An oil tank of 3 mm sheet, 490 × 320 mm outside, is open at the top. It needs an edge for a removable lid to seal and screw down on.

Measure from the tank's front left outer corner, x along the 490 mm side. The lid is 12 mm thick and reaches 35 mm past the tank all round. A flat seal, 2 mm thick when squeezed, lies between. Eight M6 × 20 screws come down through the lid: at x = 55 and 435 mm, 15 mm outside the front and back walls; and at y = 55 and 265 mm, 15 mm outside the end walls.

Lid, motor, pump and valves weigh about 90 kg and rest on this edge. Oil must not leak out past the screws. 300 a year.

All screws stand outside the tank's walls, so the edge is a flat frame that reaches outward. Its threads never meet the oil.

Lid and seal use up 14 mm of each screw, which leaves 6 mm. A 6 mm mild steel plate takes all of it as thread. The frame is 546 × 376 mm outside, 28 mm past the walls, so each screw has 13 mm of plate beyond its centre and the lid still covers the edge. Inside it is 484 × 314 mm, flush with the walls' inner faces. That gives the seal a land 31 mm wide. Steel spacers round the screws take the weight, 15 mm outside the walls, which is a light load for this plate.

It is laser cut in one piece, so no joint crosses the seal. The threads are tapped after the frame is welded on, as welding would pull them out of place. They are masked for painting.

The part in CadQuery (millimetres):

```python
"""Tank rim."""

import cadquery as cq

THIN = 3
MEDIUM = 6
TANK_L = 490
TANK_W = 320
TANK_R = 3
RIM_W = 28
LID_R = 8
LID_SCREW_OUT = 15
LID_SCREW_IN = 55
LID_SCREWS = [(x, y) for x in (LID_SCREW_IN, TANK_L - LID_SCREW_IN) for y in (-LID_SCREW_OUT, TANK_W + LID_SCREW_OUT)]
LID_SCREWS += [(x, y) for y in (LID_SCREW_IN, TANK_W - LID_SCREW_IN) for x in (-LID_SCREW_OUT, TANK_L + LID_SCREW_OUT)]
thickness = MEDIUM
hole_d = 6

opening = (
    cq.Workplane("XY")
    .center(TANK_L / 2, TANK_W / 2)
    .rect(TANK_L - 2 * THIN, TANK_W - 2 * THIN)
    .extrude(thickness)
    .edges("|Z")
    .fillet(TANK_R)
)

screw_holes = cq.Workplane("XY").pushPoints(LID_SCREWS).circle(hole_d / 2).extrude(thickness)

result = (
    cq.Workplane("XY")
    .center(TANK_L / 2, TANK_W / 2)
    .rect(TANK_L + 2 * RIM_W, TANK_W + 2 * RIM_W)
    .extrude(thickness)
    .edges("|Z")
    .fillet(LID_R)
    .cut(opening)
    .cut(screw_holes)
)
```
